A robot's cable harness enters its connector box through a window in the wall. Two of these plates, one above and one below the harness, close the window round it.

Datum: harness centre; u sideways, v away from the split between the plates (mm).
- Window: 136 × 84, centred.
- Harness: 27 across, already fitted with its plugs.
- Each plate presses an 8 mm foam seal against the wall; the foam reaches u ±77, v 51.
- Threaded M4 standoffs at u ±82, v 8 and 32 hold the plate 5 off the wall.
- Screw heads of the box begin at u ±93.
- The harness must not chafe.
- 3,000 a year, indoors, with splashes outside the box.

A one-piece plate would have to be threaded over the plugs, so the closure is split at the harness's middle. The same plate, turned upside down, serves above and below.

It is 178 mm wide, which covers the foam and the standoffs and stays 4 mm short of the neighbouring screw heads. It runs from v 0.3 to 52, so the two plates meet with a 0.6 mm gap and back the foam to its edge.

The half-round notch has a radius of 17.5 mm, 4 mm more than the harness: foam touches the cable, and steel doesn't. Flat DC01 of 3 mm spreads the squeeze from 8 to 5 mm between screws at the two ends. It is laser cut, tumbled to take off sharp edges, and zinc plated.

The model, in build123d:

```python
"""Entry plate."""

import math
from functools import cache
from build123d import *

CLEAR = {3: 3.4, 4: 4.5, 5: 5.5, 6: 6.6, 8: 9, 10: 11, 12: 13.5, 16: 17.5, 20: 22}
CABINET_T = 3
ENTRY_WINDOW = (136, 84)
ENTRY_LAP = 9
ENTRY_HOLE = 27
ENTRY_SCREWS = [(x, z) for x in (-82, 82) for z in (8, 32)]


def outline(points, r=0, grow=0):
    """A polygon, grown or shrunk, with its corners rounded by r or by a point's third number."""
    corners = [p[:2] for p in points]
    turning = sum(a[0] * b[1] - a[1] * b[0] for a, b in zip(corners, corners[1:] + corners[:1]))
    with BuildSketch() as s:
        Polygon(*(corners if turning > 0 else corners[::-1]), align=None)
        if grow:
            offset(amount=grow, kind=Kind.INTERSECTION)
        if r:
            fillet(s.vertices(), r)
        for p in points:
            if len(p) > 2:
                fillet(s.vertices().sort_by_distance((*p[:2], 0))[0], p[2])
    return s.sketch


def box_outline(u0, u1, v0, v1, r=0):
    return outline([(u0, v0), (u1, v0), (u1, v1), (u0, v1)], r)


def discs(*circles, hole=0, blend=0):
    """Overlapping circles (radius, u, v), blended where they meet."""
    with BuildSketch() as s:
        for r, *centre in circles:
            with Locations(tuple(centre) or (0, 0)):
                Circle(r)
        if blend:
            fillet([v for v in s.vertices() if sum(abs(math.dist((v.X, v.Y), c[1:]) - c[0]) < 1e-4 for c in circles) > 1], blend)
        if hole:
            with Locations(tuple(circles[0][1:]) or (0, 0)):
                Circle(hole, mode=Mode.SUBTRACT)
    return s.sketch


def prism(sketch, plane, length, mode=Mode.ADD):
    extrude(plane * sketch, length, dir=plane.z_dir, mode=mode)


def flat_piece(sketch, t, *holes):
    """A piece of sheet with rows of holes (points, diameter)."""
    with BuildPart() as p:
        prism(sketch, Plane.XY, t)
        for points, d in holes:
            with Locations(*points):
                Hole(d / 2)
    return p.part


@cache
def make_entry_plate():
    half = ENTRY_SCREWS[-1][0] + 7
    return flat_piece(box_outline(-half, half, 0.3, ENTRY_WINDOW[1] / 2 + ENTRY_LAP + 1, 3) - discs((ENTRY_HOLE / 2 + 4,)), CABINET_T, (ENTRY_SCREWS, CLEAR[4]))


result = make_entry_plate()
```
